The rear legs of a folding chair turn on two 6 mm pivots, with their outer faces 198.5 mm either side of the middle, and are joined at the top by a 19.05 mm crossbar that slides under the seat. From the pivot axis, with the chair open, the bar's axis is 179 mm away, forward and up at 45.5°, and the centres of the foot caps, which fit 19.05 mm ends, are 284 mm below and 224 mm behind. Leaning back puts 621 N upward and 138 N forward on each foot, at floor level 298 mm below the pivots, and 1,860 N on the middle of the bar from a stop. A brace is fixed inside each lower leg by 5 mm shanks, 80 and 101 mm above the cap's centre. Folded by 70°, the legs lean 7.4° through the front legs' plane, may reach 45 mm behind it, and pass between brackets 187 mm from the middle. Yearly need: 200,000, used outdoors too.

The legs are worst at their pivots: (621 × 224 − 138 × 298)/330 = 297 MPa in 19.05 × 1.5 tube. I choose S355; with 9 MPa of compression on top, the leg is at 306 MPa there, 49 below its 355 MPa yield. The crossbar's middle is worked as hard: I estimate 277 to 327 MPa, to be tested. A 1.2 mm wall would save about 170 g, but it is too weak: the leg would reach 364 MPa, 9 past yield, and the crossbar 330 to 390 MPa, up to 35 past it.

A straight leg to the same floor would end 51 mm behind the front legs' plane when folded, past the 45 mm allowed. A 17.5° knee, 235 mm below the pivot, turns the foot back towards that plane. From 35 mm above the pivot the legs lean inward by 7°, because straight ones would hit the brackets.

With the two corners of the crossbar that makes six bends. All have a 50 mm radius, so one die makes them on a CNC bender. Pivot holes of 6.5 mm and brace holes of 5.3 mm are pierced afterwards, and the frame is powder coated.

CAD program (FreeCAD, mm):

```python
"""Rear frame: origin midway between the pivots, x across, y along the upper legs to the crossbar.
With the chair open, y points forward and up at 45.5 degrees, and z forward and down."""

from math import cos, radians, sin, tan
import FreeCAD as App
import Part
from FreeCAD import Vector

TUBE, TUBE_WALL = 19.05, 1.5  # 3/4 inch, 16 gauge
PIVOT_HOLE = 6.5
RIVET_HOLE = 5.3
TUBE_END = 2
LEAN = 57
MAIN_X = 213
LEG_PIVOT_Y = 339
SEAT_PIVOT_Y = 503
SPACER_T = 2.5
REAR_X = MAIN_X - TUBE - 2 * SPACER_T
REAR_LEAN, KNEE_Y, KNEE_BEND, WAIST_Y, WAIST_BEND, REAR_R = 45.5, -235, 17.5, 35, 7, 50
SHIN = (LEG_PIVOT_Y * sin(radians(LEAN)) + KNEE_Y * sin(radians(REAR_LEAN))) / sin(radians(REAR_LEAN + KNEE_BEND))
REAR_RIVET_YS = (80, 101)
SEAT_TILT = 3.5
BAR_Z = -23
PIVOT_SPAN, MAIN_TO_SEAT, REAR_TO_SEAT = SEAT_PIVOT_Y - LEG_PIVOT_Y, radians(LEAN + SEAT_TILT), radians(REAR_LEAN - SEAT_TILT)
REACH = (PIVOT_SPAN * sin(MAIN_TO_SEAT) + BAR_Z) / sin(REAR_TO_SEAT)


def u_shape(leg):
    """The corners of a U, from those of its right leg, listed from the open end."""
    return [Vector(x, y, z) for x, y, z in leg] + [Vector(-x, y, z) for x, y, z in reversed(leg)]


def shin_point(y):
    """The (y, z) of a point on the shin, y up from its foot."""
    along = y - SHIN
    return KNEE_Y + along * cos(radians(KNEE_BEND)), -along * sin(radians(KNEE_BEND))


REAR_PATH = u_shape([(REAR_X, *shin_point(-TUBE_END)), (REAR_X, KNEE_Y, 0), (REAR_X, WAIST_Y, 0),
                     (REAR_X - (REACH - WAIST_Y) * tan(radians(WAIST_BEND)), REACH, 0)])


def rounded_path(corners, radius):
    """A wire through the corners, each inner one rounded to the radius."""
    edges = []
    start = corners[0]
    for before, corner, after in zip(corners, corners[1:], corners[2:]):
        back = (before - corner).normalize()
        ahead = (after - corner).normalize()
        half_angle = back.getAngle(ahead) / 2
        setback = radius / tan(half_angle)
        arc_start = corner + back * setback
        arc_middle = corner + (back + ahead).normalize() * (radius / sin(half_angle) - radius)
        arc_end = corner + ahead * setback
        edges.append(Part.LineSegment(start, arc_start).toShape())
        edges.append(Part.Arc(arc_start, arc_middle, arc_end).toShape())
        start = arc_end
    edges.append(Part.LineSegment(start, corners[-1]).toShape())
    return Part.Wire(edges)


def bent_tube(corners, radius, diameter, wall):
    path = rounded_path(corners, radius)
    outer, inner = [
        path.makePipeShell([Part.Wire([Part.makeCircle(r, corners[0], corners[1] - corners[0])])], True, False)
        for r in (diameter / 2, diameter / 2 - wall)
    ]
    return outer.cut(inner)


def cross_hole(diameter, y, z):
    return Part.makeCylinder(diameter / 2, 2 * MAIN_X, Vector(-MAIN_X, y, z), Vector(1, 0, 0))


pivot_hole = cross_hole(PIVOT_HOLE, 0, 0)
rivet_holes = [cross_hole(RIVET_HOLE, *shin_point(y)) for y in REAR_RIVET_YS]

result = bent_tube(REAR_PATH, REAR_R, TUBE, TUBE_WALL).cut([pivot_hole] + rivet_holes)
Part.show(result)
```
